- Holds the cables that come from the roof and the main switch to the mounting plate of an air shower's electrics bay, before they fan out to their terminals.
- Datum: the plate's front face and the bar's centre. The plate has M4 threads at 42 mm to each side.
- The cables run upright, side by side, with their backs 40 mm in front of the plate. There are three positions: the centre, and 18 mm to either side. The centre takes a bundle of up to 14 mm when it is used alone. The outer two take 10.5 and 9 mm together.
- Cable ties up to 5 mm wide hold them. A fitter must be able to thread and replace a tie with the plate in place.
- Load: the cables' weight and a tug by hand. A gland takes any pull on the supply cable.
- Closed, dry bay, not wiped. No edge may cut a sheath.
- 600 a year.

The cables have to be held 40 mm off the plate, so the bar is a small bridge: a strip 14 mm wide, folded to a hat with its top at 40 mm. The load is slight, and 1.2 mm sheet carries it. Galvanised sheet needs no coating in a dry, closed bay.

The top has three pairs of slots, one for each cable position. The slots of a pair are 10 mm apart, so a tie goes down one, under the 7 mm web between them and up the other. Each slot is 3 x 6 mm, with its long side along the cable, which passes a 5 mm tie. Under the top, 38.8 mm stay open to both sides, so the tie's end can be reached and pulled through.

The two feet turn outward, where a hex driver gets at them past the cables. Each has a 4.5 mm hole for its M4 screw.

The bar is laser cut, folded and then tumbled, which rounds the edges that touch cable sheaths.

The model, in CadQuery:

```python
"""Tie bar. Holds the cables that come from the roof and the main switch; a gland takes any pull on the supply cable."""

import cadquery as cq

SHEET = 1.2  # the bar's thickness
PLATE = 3  # reach of the cuts for holes and slots, to each side
CLEAR = {3: 3.4, 4: 4.5, 5: 5.5, 6: 6.6, 12: 14}  # screw holes
BAR_PITCH = 18
BAR_SPAN = 64
BAR_H = 40
BAR_FOOT = 18
BAR_W = 14
BAR_SLOT, BAR_SLOT_X = (3, 6), 5
BAR_HOLE = (BAR_SPAN + BAR_FOOT) / 2 + 1


def hat(width, height, foot, depth, t=SHEET):
    """Folded hat section, with an inside bend radius of one thickness."""
    x = width / 2
    near = [(-x - foot, 0), (-x, 0), (-x, height - t), (x, height - t), (x, 0), (x + foot, 0)]
    far = [(-x - foot, t), (-x - t, t), (-x - t, height), (x + t, height), (x + t, t), (x + foot, t)]

    def at_bend(edge):
        return abs(edge.Center().x) < x + foot / 2

    def inside(edge):
        return t / 2 < edge.Center().z < height - t / 2

    return (
        cq.Workplane("XZ")
        .polyline(near + far[::-1])
        .close()
        .extrude(depth / 2, both=True)
        .edges("|Y")
        .filter(lambda e: at_bend(e) and inside(e))
        .fillet(t)
        .edges("|Y")
        .filter(lambda e: at_bend(e) and not inside(e))
        .fillet(2 * t)
    )


bar = hat(BAR_SPAN, BAR_H, BAR_FOOT, BAR_W)

holes = (
    cq.Workplane("XY")
    .pushPoints([(-BAR_HOLE, 0), (BAR_HOLE, 0)])
    .circle(CLEAR[4] / 2)
    .extrude(PLATE, both=True)
)

# two slots for each tie
slots = (
    cq.Workplane("XY", origin=(0, 0, BAR_H))
    .pushPoints([(n * BAR_PITCH + s * BAR_SLOT_X, 0) for n in (-1, 0, 1) for s in (-1, 1)])
    .rect(*BAR_SLOT)
    .extrude(PLATE, both=True)
    .edges("|Z")
    .fillet(1)
)

result = bar.cut(holes).cut(slots)
```
